Inside the hollow first joint of a robot, grease must be kept from the cables that rise through the middle, while the upper casting turns ±165° round them at up to 148°/s. The part is fixed in the base's 60 H7 bore against a flat underside, faced 86 mm across, which is the datum: it has four M5 threads on a 73 mm circle and a step of 65.4 mm, 1.5 mm high, for a 2 mm O-ring. A 60 mm lip seal in the turning casting touches it about 122 mm above the datum, the joint's free bore is 63 mm, a ceiling lies at 128.5 mm, and a plastic liner of 54.1 mm with a 62 mm collar is pressed in from below; 60 a year are wanted.

This is a fixed tube that serves as a seal's track, so its surface matters more than its strength. I turn it from hollow C45 bar, then harden and grind the track to Ra 0.4, because dust at the lip would score soft steel.

The outside is 59.96 mm: it slides into the 60 mm bore and leaves about 1.5 mm all round in the joint. A 54 mm bore grips the liner and leaves a 3 mm wall.

The tube ends 127 mm above the datum, short of the ceiling. Its last 3 mm taper by 1.5 mm on the radius, which opens the lip as the sleeve is pushed up from below; the lip then runs on the full diameter.

At the foot an 84 mm flange, 5 mm thick, takes the four screws and squeezes the O-ring, so grease can't creep down outside the tube.

CAD program (CadQuery, mm):

```python
"""Cable sleeve, the way up it stands in the robot. z = 0 is the flange's lower face; the brief's datum is at its upper face, z = 5."""

import cadquery as cq

EDGE, CONE_L = 0.3, 3  # chamfer of turned edges, and the length of the cone that opens a seal's lip
PLAY = 0.04
CLEAR = {5: 5.5}

flange_r, flange_h = 84 / 2, 5
outer_r, length = (60 - PLAY) / 2, 132
bore_r = 54 / 2
cone_fall = 1.5

turned_section = [
    (bore_r + EDGE, 0),
    (flange_r - EDGE, 0),
    (flange_r, EDGE),
    (flange_r, flange_h - EDGE),
    (flange_r - EDGE, flange_h),
    (outer_r, flange_h),
    (outer_r, length - CONE_L),
    (outer_r - cone_fall, length),
    (bore_r + EDGE, length),
    (bore_r, length - EDGE),
    (bore_r, EDGE),
]

# screw holes
holes = (
    cq.Workplane("XY")
    .polarArray(73 / 2, -75, 360, 4)
    .circle(CLEAR[5] / 2)
    .extrude(flange_h)
)

result = (
    cq.Workplane("XZ")
    .polyline(turned_section)
    .close()
    .revolve(360, (0, 0), (0, 1))
    .cut(holes)
)
```
